Please design the stand for the rubber-like buffer that ends the swing of a rock breaker's arm. There is one on each side of the pedestal's front wall, so 120 a year.

The arm's side must meet the buffer square at 85° of swing. The buffer's axis therefore leaves the wall 238 mm from its middle and leans 5° toward the middle, in the horizontal plane. Measured along that axis, the buffer's seat is 84.8 mm from the wall's face.

The buffer is 150 mm in diameter and 75 mm thick. It has a steel insert with a 17.5 mm centre hole through a 25 mm web. Allow for 100 kN along the axis when the arm arrives. The buffer must be replaceable from the front.

The load is a straight push, so a solid round does it: S355 bar of 110 mm. 100 kN over its 9,500 mm² is 10.5 MPa, and the bar backs most of the 150 mm buffer.

The 5° lean goes into the saw cut. One end is cut square for the buffer and the other on the slant, so the post stands at its angle when its foot is welded flat on the wall. Its length on the axis is 84.8 mm. Turned half round, the same piece leans the other way for the other side.

A central M16 thread, 36 mm deep, takes the buffer's bolt from the front. With 25 mm of insert under the head, a 50 mm bolt engages 25 mm of thread.

CAD program (OpenSCAD, mm):

```openscad
// Buffer post.

$fn = 180;

SWING_RANGE = 85;  // to each side
M16 = [16, 2, 14];  // diameter, pitch, core
BOX_FRONT = 250;
BUFFER_Y = 238;
BUFFER_L = 75;
BUFFER_POST_D = 110;
BUFFER_LEAN = 90 - SWING_RANGE;  // so that the arm's side meets the buffer square
POST_W = 220;  // the arm's width where it meets the buffer
BUFFER_POST_L = BOX_FRONT * cos(BUFFER_LEAN) + BUFFER_Y * sin(BUFFER_LEAN) - POST_W / 2 - BUFFER_L;

// What drill and tap take away, upwards from z = 0: the hole ends in the drill's point.
module tapped(thread, thread_depth) {
    major = thread[0];
    d = thread[2];
    depth = round(thread_depth + 3 * thread[1]);
    point = d / 2 / tan(59);
    rotate_extrude()
        polygon([
            [0, -1], [major / 2, -1], [major / 2, thread_depth], [d / 2, thread_depth],
            [d / 2, depth], [0, depth + point]
        ]);
}

difference() {
    cylinder(d = BUFFER_POST_D, h = 2 * BUFFER_POST_L, center = true);

    // the leaning foot
    rotate([-BUFFER_LEAN, 0, 0])
        translate([-BUFFER_POST_D, -BUFFER_POST_D, -2 * BUFFER_POST_L])
            cube([2 * BUFFER_POST_D, 2 * BUFFER_POST_D, 2 * BUFFER_POST_L]);

    translate([0, 0, BUFFER_POST_L])
        rotate([180, 0, 0])
            tapped(M16, 36);
}
```
